Two gas springs balance the lid of a vacuum chamber, and a cross bar at each end of the pair ties them to the machine: one bar sits in the lid's hinge arm, 40 mm wide, the other in a lug on the chamber, 12 mm thick, both with a 12 mm bore. From the bar's middle, the springs' eyes are centred 60 mm to either side; each eye is 10 mm wide with an 8.05 mm bore, pulls with up to 320 N across the bar and turns on it as the lid swings through 60 degrees. The bars must not shift in their bores, a spring must be exchangeable on site, the air is that of an ordinary laboratory, and with two in each machine 40 are needed a year.

One bar serves both places, so it is made for the wide arm and the narrow lug alike. I turn it from 303, which cuts cleanly and doesn't rust in room air.

The middle 40 mm are knurled to 12.06 mm and bite in the 12 mm bore. Beyond them the bar is 11.9 mm, so it slides through freely until the knurl reaches its seat.

The lug is the harder case, because it supports only 12 mm. From its face to the middle of an eye is 54 mm: 320 × 54 = 17,300 N mm, and over the section modulus of a 12 mm bar, 170 mm³, that is 102 MPa. Annealed 303 yields at about 190.

Each end steps down to a 7.96 mm journal. The shoulder at 54.8 mm and a circlip groove at 65.2 leave the eye 0.2 mm of play on each side, so it turns freely, and the spring comes off with circlip pliers. The bar is 140 mm long.

CAD program (build123d, mm):

```python
"""Spring bar. Its middle is knurled; each end takes a gas spring's eye and a circlip."""

from build123d import *

CIRCLIP, CIRCLIP_GROOVE = (11.6, 7.6, 0.8), 0.9  # DIN 471 for a shaft of 8
LEAD_IN = 0.5
ARM_W = 40
SPRING_X = 60
SPRING_BAR_D = 12
SPRING_BAR_L = 140
EYE_T = 10
EYE_BORE = 8
EYE_PLAY = 0.2
CIRCLIP_X = SPRING_X + EYE_T / 2 + EYE_PLAY
ADD = Mode.ADD


def turned(profile, mode=ADD):
    """A profile of (diameter, z), revolved about z."""
    with BuildSketch(Plane.XZ) as section:
        Polygon(*[(d / 2, z) for d, z in profile], align=None)
    revolve(section.sketch, Axis.Z, mode=mode)


shoulder, groove, journal, end = SPRING_X - EYE_T / 2 - EYE_PLAY, CIRCLIP_X, EYE_BORE - 0.04, SPRING_BAR_L / 2
half = [(SPRING_BAR_D + 0.06, ARM_W / 2), (SPRING_BAR_D - 0.1, ARM_W / 2 + 1), (SPRING_BAR_D - 0.1, shoulder), (journal, shoulder), (journal, groove), (CIRCLIP[1], groove),
        (CIRCLIP[1], groove + CIRCLIP_GROOVE), (journal, groove + CIRCLIP_GROOVE), (journal, end - LEAD_IN), (journal - 2 * LEAD_IN, end), (0, end)]
with BuildPart() as bar:
    turned(half + [(d, -z) for d, z in reversed(half)])

result = bar.part
```
